- A member of a welded steel top frame that lifts a simulator cabin; it takes one side of a pad on which two legs push.
- Datum: the frame's centre, x right, y rear. The rail's centre line runs from the cross beam's rear face at (280, −60) to the side rim's inner face at (485, 58), at 30° to x.
- Beam and rim are both 70 mm high, with their tops flush with the rail's.
- The pad's top face lies 40 mm below the frame's top face. It bears on the rail from about 100 to 200 mm along from the beam.
- The pad passes on up to 10.8 kN, from a joint 137 mm along from the beam and 113 mm below the frame's top face. This force may lean up to 35° along the rail.
- 120 a year, coated with the frame, used indoors.

Between beam and rim the centre line is 237 mm long. At 35° the force is 8.8 kN up and 6.2 kN along the rail, 93 mm below its middle. Taken as a beam on two supports, the rail sees 8.8 × 137 × 100 / 237 + 6.2 × 93 × 137 / 237 = 840 N m.

The pad and the flush top fix the height at 40 mm, so strength has to come from width and wall. Hollow section of 60 × 40 × 3 mm has a modulus of about 6,870 mm³, which gives 122 MPa. S235 welds readily and has a good margin over that. The 60 mm width also leaves a broad face for the pad's weld.

The rail is sawn from stock and needs no other work. It meets the beam at a slant, so that end is cut 60° off square, and the rim's end 30° off square. One side is therefore 306 mm long and the other 167 mm. Both ends meet flat tube walls for welding, except at the top: there the edges of beam and rim are rounded to 4.5 mm, and the weld fills the groove that this leaves. Underneath, 10 mm of the seam stays open, so that air leaves the rail in the coating oven.

CAD program (CadQuery, mm):

```python
"""Side rail. The origin is on its centre line at the side rim's end, at mid-height; X runs toward the cross beam, and Z up."""

from math import atan, cos, degrees, radians, sin, tan
import cadquery as cq

TOP_W = 1030
RIM_TUBE, RAIL_TUBE = (30, 70, 3), (60, 40, 3)
BEAM_Y = -75
RAIL_AT = 192
TOP_IN = TOP_W / 2 - RIM_TUBE[0]


def polar(angle):
    """The point 1 out along a bearing."""
    return cq.Vector(cos(radians(angle)), sin(radians(angle)), 0)


def crossing(a, b):
    """Where two lines meet; a line is (bearing of its normal, distance from the centre)."""
    m, n = polar(a[0]), polar(b[0])
    det = m.x * n.y - m.y * n.x
    return (a[1] * n.y - b[1] * m.y) / det, (b[1] * m.x - a[1] * n.x) / det


def member(line, *ends):
    """The length and mitres of a tube along a line, sawn off at two other lines."""
    along, across = polar(line[0] - 90), polar(line[0])
    cuts = sorted(
        (
            cq.Vector(*crossing(line, end)).dot(along),
            -degrees(atan(across.dot(polar(end[0])) / along.dot(polar(end[0])))),
        )
        for end in ends
    )
    return cuts[1][0] - cuts[0][0], (cuts[0][1], cuts[1][1])


def corner_radius(section):
    return 1.5 * section[2]


BEAM_REAR = (90, BEAM_Y + RIM_TUBE[0] / 2)
length, mitres = member((300, RAIL_AT), BEAM_REAR, (0, TOP_IN))

width, height, t = RAIL_TUBE
first, last = (tan(radians(a)) * width for a in mitres)


def bar(w, h, r):
    """A rounded bar along X, longer than the rail at both ends."""
    return (
        cq.Workplane("YZ", origin=(-2 * width, 0, 0))
        .rect(w, h)
        .extrude(length + 4 * width)
        .edges("|X")
        .fillet(r)
    )


tube = bar(width, height, corner_radius(RAIL_TUBE)).cut(
    bar(width - 2 * t, height - 2 * t, corner_radius(RAIL_TUBE) - t)
)
mitred = (
    cq.Workplane("XY")
    .polyline([(-first, -width), (length - last, -width), (length + last, width), (first, width)])
    .close()
    .extrude(height, both=True)
)

result = tube.intersect(mitred)
```
